A three-pole breaker needs its left end closed. X runs back from the shoulder, Y up from the load end; "left" is measured from the pole's middle (mm).

1. Joint with the base 5.2 left; flat outer side 12.7 left, against another breaker.
2. Support a 4 mm post at (32.7, 65), ending 3.5 left; handle journal, 3.6 diameter, at (4, 54), ending 7.5 left; cam hub, 7.7 diameter, at (17, 39.3), ending 7.7 left with the trip bar inside; armature trunnion, 2 x 1.2, at (8, 34), ending 7.2 left. Make room for the arc chute, X 44 to 53.8, Y 45.6 to 59.2, which reaches 8.6 left.
3. The base has sockets 6.25 diameter, 6.2 deep, round 3 mm rivets at (6, 74.6), (6.2, 41.5), (40.5, 16.3), (52.7, 66.2). Rivet heads, 5.5 diameter, stay below the side.
4. Line tab: 12.7 wide, X 29, top at Y 94.3. The next breaker's tab is 25.4 left. Keep 19 through air between them, below Y 115.
5. Arcing inside, 240 V.
6. 150,000 a year.

The tabs are only 12.7 mm apart, so the cover grows a fin between them. It is 3 mm thick at its rim, starts 8 mm left of the middle and rises to Y 101.8. The shortest way over it is 7.7 + 3 + 11, about 21.5 mm with its edges rounded.

The cover is compression-moulded phenolic, for the arc and the voltage, and is drawn straight across the pole; only the 0.2 mm ring on its front needs a small slide. Each rivet runs through a spigot 6 mm across and 6 mm long. The spigots locate the cover in the base and sleeve the rivets in insulation. Sinks 8.2 mm across and 2 mm deep take the heads.

The bearings are blind. Over the trip bar's end 4.2 mm of wall stays closed, so no gas path opens there toward the neighbour. Lips lap the joint behind the front face and along the rear vent.

CAD program (CadQuery, mm):

```python
"""End cover."""

import math
import cadquery as cq

PITCH = 25.4
DRAFT = 0.6
PLAY, SEAT_PLAY, LEAD_IN = 0.15, 0.2, 0.5
SIDE = PITCH / 2
SEAM = 5.2  # cover meets base this far left of the pole's middle
FLOOR = 9.4
BOTTOM, TOP, BACK = 9, 80, 60.3
BODY = [(0, BOTTOM), (BACK, BOTTOM, 1.2), (BACK, 21.5, 0.3), (59.2, 22, 0.3), (59.2, 63.2, 0.3), (BACK, 63.7, 0.3), (BACK, 74.8, 0.3),
        (58.8, 75.8, 0.3), (58.8, 81.4), (56, 81.4), (55, TOP), (0, TOP)]  # rear ledges take the clips of the mounting pan
FACE, FACE_SIDE, FACE_FROM, FACE_TO = -4.8, 10.2, 15.8, 72.5  # stands in the dead-front opening of a 1 inch panel
PAD_DEPTH, PAD_EDGE, PADS = 1.1, -0.3, [(31.4, 45.6), (62.8, 76)]  # sunk pads above and below the handle
RING_AT, RING_D, RING_BORE, RING_H = (38.8, 8), 3.4, 2.4, 0.2  # on the cover's lower pad
RELIEF_DEPTH, RELIEF_FROM, RELIEF_TO = 0.25, 72.8, 78  # shallow field on the upper shoulder
FIN_IN, FIN_OUT, FIN_FROM, FIN_TO, FIN_TOP, FIN_ROOT = 8, 11, 6, 49, 101.8, 2
PIP_AT, PIP_R, PIP_H = (31, 98.3), 1.7, 1.3
FIN_PANEL = (FIN_FROM + 3, TOP + 1.5, FIN_TO - 2, FIN_TOP - 2.5)
EAR_IN, EAR_OUT = 9, 11.3
EAR = [(5.7, 11), (5.7, 0, 1.5), (49.5, 0, 3), (51.2, 11)]
EAR_GAP = (5, -1, 52, BOTTOM + 0.4)  # the wire comes in between the ears
NOTCH_SIDE, NOTCH_R, LEDGE_IN, STEP_IN = 7.2, 0.8, 3.9, SEAM
STEP = [(24, 9.4), (24, 4.2), (32, 4.2, 3), (42, 10.5), (33, 10.5)]  # shields the lug from the vent
SIDE_RECESS_DEPTH = 0.6
SIDE_RECESSES = [[(43, 23, 3), (19.5, 15.5), (36, 10.6, 2), (47.5, 12, 3)],
                 [(54, 60.5), (38, 60), (28, 64.5), (40, 70.5), (45, 66), (54, 66)],
                 [(21, 67), (31, 68), (31, 73.3), (21, 73.3)],
                 [(6, 46.3), (6, 31.5, 2), (19, 30.3, 2), (19.6, 46.3)],
                 [(11.5, 76.6), (53, 76.6), (53, 78.2), (11.5, 78.2)],
                 [(2, 19), (14, 19), (14, 22.6), (2, 22.6)]]
RIVETS = [(6, 74.6), (6.2, 41.5), (40.5, 16.3), (52.7, 66.2)]
RIVET_D = 3
RIVET_SINK_D = 8.2
RIVET_SINK = 2
SPIGOT_D, SPIGOT_H, SPIGOT_PLAY = 6, 6, 0.25  # locate the cover and keep 8 of creepage to the rivets
FRONT_WALL = -1  # its inner face
DEEP = [(11.5, 76.5), (25.5, 76.5), (25.5, 73.7), (36.9, 73.7, 3), (36.9, 62.9), (42, 62.9), (42, 43.8), (35.9, 43.8, 1.3), (45.2, 37.7), (50.9, 36.9),
        (50.9, 24), (30, 26.2), (19.3, 26.4), (17.4, 28.2), (11.5, 28.3),  # same outline as the base's pocket, where the braid runs
        (11.5, 49.5), (20, 49.5), (21, 54), (26.3, 58.3), (26.3, 70.3), (11.5, 70.3)]  # the wall left standing keeps the arm and the kicker pin in
CORINGS = [[(43.5, 67.5), (47.5, 67.5), (49.5, 71.5), (56.5, 72), (56.5, 75.8), (50, 75.8), (50, 77.5), (43.5, 77.5)],
           [(2, 64.5), (5.5, 64.5), (6, 69.8), (2, 69.8)], [(45.2, 22), (51.2, 21.8), (45.2, 15.8)], [(51.6, 11.3), (58, 11.3), (58, 17.7)]]  # even out the walls
LAPS = [([(FRONT_WALL, 44.4), (-2.3, 44.4), (-2.3, 17.6), (0, 17.6), (0, 19), (FRONT_WALL, 19)], 7),  # lips of the cover, and their height: behind the face
        ([(56.5, 22), (57.8, 22), (57.8, 60), (56.5, 60)], 3)]  # along the vent
HANDLE_AT = (4, 54)
JOURNAL_D = 3.6
JOURNAL_END = 7.5
CRADLE_AT, CRADLE_T, POST_D, POST_END, POST_BOSS_D = (32.7, 65), 1.5, 4, 3.5, 7
ARMATURE_AT, ARMATURE_T = (8, 34), 1.2
ARMATURE_FACE = ARMATURE_AT[1] + ARMATURE_T / 2
GUIDE = [(26, ARMATURE_FACE - 0.04), (29, ARMATURE_FACE - 0.04), (29, 45), (26, 45), (26, 39.5), (22.2, 39.3), (22.2, 37.4), (26, 37.4)]  # ribs beside the cradle's leg; they also stop armature and cam
TRUNNION_SEAT = (ARMATURE_AT[0], ARMATURE_AT[1] + 0.1)
TRUNNION_END = 7.2
TRUNNION_SEAT_D = 2.5
RETURN_X = 0.45
RETURN_D = 2.5
RETURN_L = 7
CHUTE_SIDE = 8.6
CHUTE_FROM = 44
CHUTE_TO = 53.8
CHUTE_LOW = 45.6
CHUTE_HIGH = 59.2
SET_SCREW_X = 3.1
NUT_Y = 21
NUT_H = 2.4
NUT_SEAT = 3.3
NUT_KEEPER = (SET_SCREW_X - 2.4, NUT_Y + 0.4, SET_SCREW_X + 2.4, NUT_Y + NUT_H)
SPRING_KEEPER = (FRONT_WALL - 0.5, ARMATURE_FACE + 2, RETURN_X + 1, ARMATURE_FACE + RETURN_L - 0.5)
CAM_AT = (17, 39.3)
CAM_HUB_D = 7.6
CAM_END = 7.7
LUG_PLACE = cq.Location(cq.Vector(11.5, 13.1, 0), cq.Vector(0, 0, 1), 12)
LUG_FROM = 7
LUG_TO = 23.8
LUG_L = 10
SCREW_BACK, ROOF = 2.5, 3  # backed out, its head meets a step in the notch's roof
NOTCH = [(-14, -3), (-14, ROOF), (-SCREW_BACK, ROOF, 0), (-SCREW_BACK, 4.2, 0), (6.5, 4.2, 1), (6.5, -6.8)]  # the driver's way to the screw
LOAD_W, LOAD_RUN = 6.3, 23.5
GRIPS = (13, 22)
STRAP_KEEPER = (GRIPS[0] + 1.5, LOAD_RUN - 0.7, GRIPS[1] - 1.5, LOAD_RUN + 0.7)


def outline(points, z, inset=0, r=0.6):
    """A polygon with round corners, its sides set in by inset; a third number is that corner's own radius."""
    at = [cq.Vector(p[0], p[1], 0) for p in points]
    following = at[1:] + at[:1]
    runs = [(b - a).normalized() for a, b in zip(at, following)]
    shift = inset if sum(a.cross(b).z for a, b in zip(at, following)) > 0 else -inset  # to the left of each run
    rounds = []
    for point, corner, before, after in zip(points, at, runs[-1:] + runs[:-1], runs):
        turn = before.cross(after).z / (1 + before.dot(after))  # tangent of half the angle
        corner = corner + (cq.Vector(-before.y, before.x, 0) - before * turn) * shift
        radius = point[2] if len(point) > 2 else r
        if radius:
            radius -= shift if turn > 0 else -shift
        reach = radius * abs(turn)
        rounds.append((corner - before * reach, corner + after * reach))
    wire = cq.Workplane("XY", origin=(0, 0, z)).moveTo(rounds[-1][1].x, rounds[-1][1].y)
    for start, end in rounds:
        wire = wire.lineTo(start.x, start.y)
        if (end - start).Length > 1e-6:
            wire = wire.tangentArcPoint((end.x, end.y), relative=False)
    return wire.close().val()


def corners(x0, y0, x1, y1):
    return [(x0, y0), (x1, y0), (x1, y1), (x0, y1)]


def drafted(points, start, end, edge=0, draft=DRAFT, r=0.6):
    """A prism from Z = start to end that narrows by the draft; edge rounds its far rim."""
    inset = abs(end - start) * math.tan(math.radians(draft))
    solid = cq.Solid.makeLoft([outline(points, start, 0, r), outline(points, end, inset, r)], True)
    if edge:
        far = ">Z" if end > start else "<Z"
        solid = cq.Workplane(obj=solid).faces(far).edges().fillet(edge).val()
    return solid


def disc(at, d, start, end):
    """A round prism from Z = start to end that narrows by the draft."""
    height = abs(end - start)
    return cq.Solid.makeCone(d / 2, d / 2 - height * math.tan(math.radians(DRAFT)), height,
                             cq.Vector(at[0], at[1], start), cq.Vector(0, 0, 1 if end > start else -1))


def bearing(at, d, mouth, floor):
    """A blind hole with a lead-in at its mouth."""
    lead = cq.Solid.makeCone(d / 2 + LEAD_IN, d / 2 - LEAD_IN, 2 * LEAD_IN, cq.Vector(at[0], at[1], mouth), cq.Vector(0, 0, 1))
    return disc(at, d, mouth, floor).fuse(lead)


def case_outside():
    """The cover before it is hollowed, from its seam outward."""
    half = (
        cq.Workplane(obj=drafted(BODY, SEAM, SIDE))
        .union(drafted(corners(FACE, FACE_FROM, 2, FACE_TO), SEAM, FACE_SIDE, 0.4, r=0.8))
        .union(drafted(EAR, SEAM, EAR_OUT, 0.4))
        .union(drafted(corners(FIN_FROM, TOP - 3, FIN_TO, FIN_TOP), SEAM, FIN_OUT, 0.4, r=1.2))
        .cut(drafted(corners(*FIN_PANEL), FIN_OUT, FIN_OUT - SIDE_RECESS_DEPTH))
    )
    for low, high in PADS:
        half = half.cut(drafted(corners(FACE - 3, low, FACE + PAD_DEPTH, high), SIDE, PAD_EDGE, r=1.5))
    ring = (
        cq.Workplane("YZ", origin=(FACE + PAD_DEPTH, *RING_AT))
        .circle(RING_D / 2)
        .circle(RING_BORE / 2)
        .extrude(RING_H, both=True)
    )
    half = half.union(ring)
    half = half.cut(drafted(corners(-2, RELIEF_FROM, RELIEF_DEPTH, RELIEF_TO), SIDE, SEAM, r=0))
    for recess in SIDE_RECESSES:
        half = half.cut(drafted(recess, SIDE, SIDE - SIDE_RECESS_DEPTH))
    for at in RIVETS:
        half = half.cut(disc(at, RIVET_SINK_D, SIDE, SIDE - RIVET_SINK))
    return half


def cover():
    """The cover at an end of the stack, where the trip bar's hole stays shut."""
    lug_x, lug_y = LUG_FROM - PLAY, -LUG_L / 2 - PLAY
    ledge = [(5, -7, 1.5), (LUG_TO - 0.2, -7), (LUG_TO - 0.2, lug_y), (lug_x, lug_y, 0), (lug_x, 3.5), (5, 3.5)]
    chute = corners(CHUTE_FROM - SEAT_PLAY, CHUTE_LOW - SEAT_PLAY, CHUTE_TO + SEAT_PLAY, CHUTE_HIGH + SEAT_PLAY)

    half = case_outside().cut(drafted(NOTCH, SEAM, NOTCH_SIDE, NOTCH_R, r=1).moved(LUG_PLACE))
    for pocket in [DEEP, *CORINGS]:
        half = half.cut(drafted(pocket, SEAM, FLOOR))
    half = half.cut(drafted(corners(*EAR_GAP), SEAM, EAR_IN, r=0))
    # outline at the floor, which keeps its play whatever the draft
    half = half.cut(drafted(chute, CHUTE_SIDE + SEAT_PLAY, SEAM, draft=-DRAFT, r=0))

    # bosses
    half = (
        half.union(disc(CRADLE_AT, POST_BOSS_D, FLOOR, CRADLE_T / 2 + PLAY))
        .union(disc(CAM_AT, CAM_HUB_D + 5, FLOOR, SEAM))
        .union(drafted(ledge, EAR_IN, LEDGE_IN, r=0.3).moved(LUG_PLACE))
        .union(drafted(STEP, EAR_IN, STEP_IN))
        .union(drafted(GUIDE, FLOOR, CRADLE_T / 2 + PLAY, 0.4))
    )
    for at, d, depth in ((HANDLE_AT, JOURNAL_D + 0.24, JOURNAL_END), (TRUNNION_SEAT, TRUNNION_SEAT_D, TRUNNION_END), (CAM_AT, CAM_HUB_D + 0.25, CAM_END)):
        half = half.cut(bearing(at, d, SEAM, depth + SEAT_PLAY))

    # fin with its root and pip, socket for the post, spigots, lips and keepers
    half = half.cut(drafted(corners(FIN_FROM - 1, TOP - 0.2, FIN_TO + 1, FIN_TOP + 5), SEAM, FIN_IN, r=0))
    root_y, root_z = TOP + FIN_ROOT - 0.2, FIN_IN - FIN_ROOT
    root = (
        cq.Workplane("YZ", origin=(FIN_FROM + 0.3, 0, 0))
        .moveTo(TOP - 0.4, root_z)
        .lineTo(root_y - FIN_ROOT, root_z)
        .threePointArc((root_y - FIN_ROOT * math.sqrt(0.5), root_z + FIN_ROOT * math.sqrt(0.5)), (root_y, FIN_IN))
        .lineTo(TOP - 0.4, FIN_IN)
        .close()
        .extrude(FIN_TO - FIN_FROM - 0.6)
    )
    half = half.union(root)
    pip_rise = PIP_R * (1 + math.sin(math.radians(10))) / 2  # from the middle of the cap to the sphere's centre
    pip = cq.Workplane("XY", origin=(*PIP_AT, FIN_IN - PIP_H + PIP_R + pip_rise)).sphere(PIP_R, angle1=-90, angle2=-10)
    half = half.union(pip)
    half = half.cut(bearing(CRADLE_AT, POST_D + SPIGOT_PLAY, CRADLE_T / 2 + PLAY, POST_END + 2 * PLAY))
    for at in RIVETS:
        spigot = cq.Workplane(obj=disc(at, SPIGOT_D, SEAM, SEAM - SPIGOT_H)).faces("<Z").edges().fillet(LEAD_IN)
        half = half.union(spigot)
    for lap, height in LAPS:
        half = half.union(drafted(lap, SEAM, SEAM - height, r=0.3))
    for keeper, top in ((SPRING_KEEPER, RETURN_D / 2 + PLAY), (NUT_KEEPER, NUT_SEAT), (STRAP_KEEPER, LOAD_W / 2 + PLAY)):
        half = half.union(drafted(corners(*keeper), SEAM, top, r=0.3))
    for at in RIVETS:
        half = half.cut(disc(at, RIVET_D + 3 * PLAY, SEAM - SPIGOT_H, SIDE))
    return half


result = cover().mirror("XY")
```
